Where a handwheel's shaft enters a greased aluminium gearbox, it needs a bearing that also keeps out water jets. Distances are along the shaft from the middle of the worm.
- The housing has an 18 mm bore. From 31.5 outwards it widens to 21 mm, and the outer wall ends at about 32.5.
- Inside, a thrust bearing takes the space up to 22.85 and must not be touched.
- The shaft is 11.95 mm in diameter, ground, and turned by hand at about 40 turns a minute.
- The seal is a standard O-ring, 12 x 1.5 mm.
- Side load: about 3.5 kN when someone heaves on the wheel against the end stop, roughly a third of that in normal work.
- It must stay put without screws.
- 4,000 a year.

Slow turning under grease suits plain brass, and C360 cuts cleanly on a bar lathe. Bore and outside come from one chucking, so they run true.

The outside is 18.03 mm, a 0.03 mm press in the housing, with a slight taper at the inner end to start it. A 20 mm flange, 3 mm thick, stops against the step at 31.5. This sets the depth: the inner end comes to rest at 23.15, 0.3 mm clear of the thrust bearing's space.

The O-ring sits inside the bore, in a groove of 14.4 mm diameter and 2 mm width, which squeezes the cord by about a fifth. About 9 mm of bore is left to carry load. At 3.5 kN that is 32 MPa, and it occurs only with the shaft at rest on the stop.

The part in OpenSCAD (millimetres):

```openscad
// Input bush.

$fn = 96;

WORM_L = 34;
THRUST_T = 5.75;
END_PLAY = 0.1;
THRUST_X = WORM_L / 2 + THRUST_T + END_PLAY;
INPUT_D = 12;
// the bush is pressed in up to its flange, which is CAP_D across
SLEEVE_D = 18;
SLEEVE_X0 = THRUST_X + 0.3;
SLEEVE_X1 = 31.5;
PRESS = 0.03;
// for an O-ring 12 x 1.5
SLEEVE_GROOVE_D = 14.4;
SLEEVE_GROOVE_W = 2;
SLEEVE_GROOVE_X = 28;
CAP_D = 20;
SLEEVE_FLANGE_T = 3;

// The solid of an (r, z) outline about z.
module turned(points) {
    rotate_extrude() polygon(points);
}

// The outside of the input bush; z counts from the middle of the worm.
function sleeve_outline(flange) =
    let (r = (SLEEVE_D + PRESS) / 2) [
        [r - 0.3, SLEEVE_X0],
        [r, SLEEVE_X0 + 1],
        [r, SLEEVE_X1],
        [CAP_D / 2, SLEEVE_X1],
        [CAP_D / 2, SLEEVE_X1 + flange]
    ];

SLEEVE_MOUTH = [[INPUT_D / 2, SLEEVE_X0 + 0.3], [INPUT_D / 2 + 0.3, SLEEVE_X0]];

module bush() {
    difference() {
        turned(concat(
            sleeve_outline(SLEEVE_FLANGE_T),
            [[INPUT_D / 2, SLEEVE_X1 + SLEEVE_FLANGE_T]],
            SLEEVE_MOUTH
        ));
        translate([0, 0, SLEEVE_GROOVE_X])
            cylinder(d = SLEEVE_GROOVE_D, h = SLEEVE_GROOVE_W);
    }
}

bush();
```
